In a two-row card connector, this block holds the upper row of contacts in line. Datum: x in from the connector's face, y from its centre, z up from the board.

- Contacts: 19 at 0.6 pitch, y −5.25 to 5.55, 0.3 thick, middle at z 4.2. Each is 0.36 wide at x 8.6 to 8.8 and 0.24 from x 9.0 to 11.0. Each presses 0.42 N on a card, 6.0 mm in front of x 8.6.
- The outer seven at each end are two fast 100 ohm pairs and their grounds.
- Lower carrier: meets this one at z 3.2, with a tongue 0.8 x 10 x 0.3 high centred at x 9.8.
- Housing: stop edges at x 8.6, rear end at x 11.0, roof at z 5.25. Side rails reach in to y ±5.975, up to z 3.6. The roof has a springy tongue, 3.2 wide and 0.85 thick, slit free from x 3.4 to the rear end, with a window at x 8.75 to 10.15, 1.6 wide. Two crush ribs hang from the roof at y ±6.2, 0.13 deep at x 8.6 and running out at x 9.4.
- It enters from behind, once, and must stay in.
- It passes reflow at 260 °C.
- 200,000 a year.

The row turns this block with 19·0.42·6.0 = 48 N·mm. A groove takes the lower carrier's tongue for an ultrasonic weld, so the opposite row can balance that moment.

PPS-GF40 melts at about 280 °C, above the reflow peak, and welds to itself. It is moulded round the contacts, and their step from 0.36 to 0.24 wide locks them against the push of a card going in. A card coming out drags them the other way, at a friction of 0.3 with 0.3·0.42 = 0.13 N each, which the resin's grip and the soldered feet take.

The block is 13.2 wide, 2.0 high and 2.4 long, 0.05 below the housing's roof. The roof's ribs bridge that gap and crush by 0.08, which takes up the play. Its lower side edges are cut back to clear the rails by 0.05.

A barb on top, 1.4 wide and 0.4 high, has a long front ramp and a square rear face. It lifts the roof's tongue by 0.35 and snaps into the window with 0.05 of play lengthwise.

Solid resin round the fast lanes would lower their impedance. Behind a 0.8 front bar, two pockets remove it from above and between them, and the contacts lie on a bed. The bar itself stays a low spot, to be measured.

The model, in CadQuery:

```python
"""Upper carrier."""

import cadquery as cq

PORT_PITCH = 14.25
CARD_Z = 3.2
HOUSING_L = 11
CHAMBER_W = 11.95
RAIL_H = 0.8  # each side wall runs on as a rail between the carriers
CARRIER_X, CARRIER_PLAY = 8.6, 0.05
CARRIER_L, CARRIER_W, CARRIER_H = HOUSING_L - CARRIER_X, 13.2, 2
SEAT_H = 2 * (CARRIER_H + CARRIER_PLAY)
BAR_L, FAST_LANES = 0.8, 7  # behind a front bar the outer lanes of a row lie bare on a bed, which keeps their pairs near 100 ohm
KEY_L, KEY_W, KEY_H = 0.8, 10, 0.3  # tongue and groove of the shear joint between the carriers, drawn as welded
BARB_X, BARB_RAMP = CARRIER_X + 0.2, 1.05
BARB_L, BARB_W, BARB_H = 1.3, 1.4, 0.4
UPPER = 1
CONTACTS, CONTACT_PITCH = 19, 0.6
CONTACT_W, CONTACT_NECK, CONTACT_T = 0.36, 0.24, 0.3
NECK_TAPER = 0.2


def row(count, pitch):
    return [(i - (count - 1) / 2) * pitch for i in range(count)]


def row_z(side):
    """Height of a contact row where it passes through its carrier."""
    return CARD_Z + side * CARRIER_H / 2


def lanes(side):
    return [y + side * CONTACT_PITCH / 4 for y in row(CONTACTS, CONTACT_PITCH)]


def contact_widths():
    """(x, width) inside the carrier: a wide root and a neck that anchors the contact."""
    return [(CARRIER_X, CONTACT_W), (CARRIER_X + NECK_TAPER, CONTACT_W),
            (CARRIER_X + 2 * NECK_TAPER, CONTACT_NECK), (HOUSING_L, CONTACT_NECK)]


def make_contact(side):
    """The straight length of a contact that lies in the carrier."""
    edge = [(x, width / 2) for x, width in contact_widths()]
    return (
        cq.Workplane("XY", origin=(0, 0, row_z(side)))
        .polyline([(x, -y) for x, y in edge] + edge[::-1]).close()
        .extrude(CONTACT_T / 2, both=True)
    )


def rails(play=0):
    """The two rails on which the carriers slide in."""
    section = cq.Workplane("YZ", origin=(CARRIER_X, 0, CARD_Z))
    return (
        section.rect(PORT_PITCH, RAIL_H + 2 * play).extrude(CARRIER_L)
        .cut(section.rect(CHAMBER_W - 2 * play, SEAT_H).extrude(CARRIER_L))
    )


def air_pockets(side):
    """What is cored out of a carrier over its fast lanes, down to the contacts' inner face."""
    z = row_z(side) + side * (CARRIER_H - CONTACT_T) / 2
    return (
        cq.Workplane("XY", origin=(CARRIER_X + BAR_L, 0, z))
        .pushPoints([(0, lanes(side)[i]) for i in (FAST_LANES // 2, -1 - FAST_LANES // 2)])
        .box(CARRIER_L - BAR_L, (FAST_LANES - 1) * CONTACT_PITCH, CARRIER_H, centered=(False, True, True))
    )


side = UPPER

face = CARD_Z + side * CARRIER_H
barb = (
    cq.Workplane("XZ", origin=(BARB_X, 0, face))
    .polyline([(0, 0), (BARB_L, 0), (BARB_L, side * BARB_H), (BARB_RAMP, side * BARB_H)]).close()
    .extrude(BARB_W / 2, both=True)
)
key = cq.Workplane("XY", origin=(CARRIER_X + CARRIER_L / 2, 0, CARD_Z)).box(KEY_L, KEY_W, 2 * KEY_H)
contact = make_contact(side).val()
contacts = (
    cq.Workplane("XY")
    .pushPoints([(0, y) for y in lanes(side)])
    .eachpoint(lambda loc: contact.moved(loc))
)

carrier = (
    cq.Workplane("YZ", origin=(CARRIER_X, 0, row_z(side)))
    .rect(CARRIER_W, CARRIER_H)
    .extrude(CARRIER_L)
    .cut(rails(CARRIER_PLAY))
    .union(barb)
    .cut(air_pockets(side))
    .cut(key)
    .cut(contacts)
)

result = carrier
```
